- The stem of a lathe chuck's key: it carries the turner's effort from a cross handle into the chuck.
- Socket: 12 square with 0.8 corner radii, 18 deep, countersunk to 18 at the mouth. The mouth lies 1 mm below the chuck's 250 mm rim.
- Handle: a round bar, 12 mm, 260 long, with a flat notch 1 deep and 8 long at its middle. It must stay put, yet be replaceable.
- Jaws can stand 35 mm out of the rim nearby; hands on the handle must clear them.
- Torque: 176 N m at most, about half in daily use, forty times a shift.
- Oily hands, coolant, drops on the floor. 6,000 a year.

The square is the weak point. At 11.8 across, 176 N m twists it with 176,000 / (0.208 × 11.8³) ≈ 515 MPa. That needs 42CrMo4 with the tip hardened to about 52 HRC. The stem is round, so it is turned from bar, then milled square and blackened against rust.

- **Square:** 0.2 of play in the socket. Its corners are turned to 15.5, clear of the socket's rounded corners. The flats run 24 long, more than the socket's depth, and end in a 2 mm radius to avoid a sharp notch.
- **Stem:** a cone widens it to 24, which leaves about 6 mm on each side of the 12.1 cross hole.
- **Length:** 130, with the handle 114 from the tip. Seated, the handle's axis is 95 mm outside the rim, 60 beyond a jaw that stands out by 35.
- **Handle lock:** an M6 thread in the end lets a set screw press into the bar's notch.

The model, in build123d:

```python
"""Key shank."""

from build123d import *

SQUARE = 12
KEY_D, KEY_L, KEY_EDGE, KEY_TIP_D, KEY_TIP_L, KEY_CONE_L = 24, 130, 1, 15.5, 26, 18
KEY_SQUARE, KEY_FLAT_L, KEY_FLAT_R = SQUARE - 0.2, 24, 2  # key square 12
BAR_AT = 114
BAR_HOLE = 12.1
SET_SCREW_D = 6
UP = (Align.CENTER, Align.CENTER, Align.MIN)


def turned(section):
    """A solid of revolution about z, from (radius, height) corners."""
    with BuildPart() as solid:
        with BuildSketch(Plane.XZ):
            Polygon(*section, align=None)
        revolve(axis=Axis.Z)
    return solid.part


tip, shank = KEY_TIP_D / 2, KEY_D / 2
with BuildPart() as key:
    add(turned([
        (0, 0), (tip - KEY_EDGE, 0), (tip, KEY_EDGE), (tip, KEY_TIP_L), (shank, KEY_TIP_L + KEY_CONE_L),
        (shank, KEY_L - KEY_EDGE), (shank - KEY_EDGE, KEY_L), (0, KEY_L)]))
    for plane in (Plane.XZ, Plane.YZ):
        with BuildSketch(plane):
            with GridLocations(KEY_SQUARE + KEY_D, 0, 2, 1):
                RectangleRounded(KEY_D, 2 * KEY_FLAT_L, KEY_FLAT_R)
        extrude(amount=shank, both=True, mode=Mode.SUBTRACT)
    with Locations((0, 0, BAR_AT)):
        Cylinder(BAR_HOLE / 2, 2 * KEY_D, rotation=(0, 90, 0), mode=Mode.SUBTRACT)
        Cylinder(SET_SCREW_D / 2, KEY_L - BAR_AT, align=UP, mode=Mode.SUBTRACT)

result = key.part
```
